The rear wheel of a small robot has a pressed steel rim, and its chain sprocket must run well inboard of it. One piece bridges the distance. Positions count inward from the inner face of the rim's disc.

- The disc is flat out to 88 mm diameter and has four M6 clearance holes on a 72 mm circle.
- The rim's hub tube, 48 mm across, reaches 38.5 mm inward.
- The sprocket is 3 mm thick, with its wheel-side face at 50. It has a 56.2 mm bore and four M6 clearance holes on a 72 mm circle.
- Peak torque is 52 N m.
- Both sprocket and rim must come off with hand tools.
- Mud and damp; ten a year.

Sprocket and rim share a hole circle 50 mm apart, so a round spacer with threads in both ends is the simplest bridge. Long bolts through everything would be fewer, but then the sprocket couldn't come off without freeing the rim.

It is turned from 6061-T6, 86 mm across, just inside the disc's flat. Each end has four M6 threads, 12 mm deep. At the peak each screw carries 52 / (4 × 0.036) = 360 N sideways.

A 56 mm spigot, 4 mm long, centres the 3 mm sprocket. At that end the bore is 48.1 mm and fits over the last 6.5 mm of the hub tube, which centres the carrier on the wheel. The rest is opened to 60 mm. That saves mass, and leaves a 13 mm wall round the threads.

The model, in CadQuery:

```python
"""Sprocket carrier. z runs outward from the robot's centre plane: the rim's disc lies against z = 350.5, the sprocket against z = 300.5."""

import cadquery as cq

PITCH = {6: 1}
SPROCKET_T = 3
SPROCKET_BORE, SPROCKET_PCD, SPROCKET_FLANGE = 56, 72, 86
WHEEL_CHAIN = 299
RIM_T = 3
REAR_TYRE_Y = 352
REAR_HUB = 48


def tapped(d, depth, face):
    """Blind metric threads, drilled two pitches deeper."""
    core, floor = (d - PITCH[d]) / 2, -depth - 2 * PITCH[d]
    tap = (
        cq.Workplane("XZ")
        .polyline([(0, floor - 0.6 * core), (core, floor), (core, -depth), (d / 2, -depth), (d / 2, 0), (0, 0)])
        .close()
        .revolve(360, (0, 0, 0), (0, 1, 0))
        .val()
    )
    return (
        cq.Workplane(face)
        .polarArray(SPROCKET_PCD / 2, 45, 360, 4)
        .eachpoint(lambda loc: tap.moved(loc))
    )


seat, end = WHEEL_CHAIN + SPROCKET_T / 2, REAR_TYRE_Y - RIM_T / 2
start = seat - SPROCKET_T - 1
bore = REAR_HUB + 0.1

part = (
    cq.Workplane("XZ")
    .polyline([
        (SPROCKET_BORE / 2, start),
        (SPROCKET_BORE / 2, seat),
        (SPROCKET_FLANGE / 2, seat),
        (SPROCKET_FLANGE / 2, end),
        (60 / 2, end),
        (60 / 2, seat + 18),
        (bore / 2, seat + 18),
        (bore / 2, start),
    ])
    .close()
    .revolve(360, (0, 0, 0), (0, 1, 0))
)

# the square outer corners: both ends, the flange's rim and the hub bore
part = part.edges(
    cq.selectors.StringSyntaxSelector("<Z or >Z")
    + cq.selectors.RadiusNthSelector(0)
    + cq.selectors.RadiusNthSelector(-1)
).chamfer(0.5)

part = part.cut(tapped(6, 12, cq.Plane((0, 0, seat), (1, 0, 0), (0, 0, -1))))
part = part.cut(tapped(6, 12, cq.Plane((0, 0, end), (1, 0, 0), (0, 0, 1))))

result = part
```
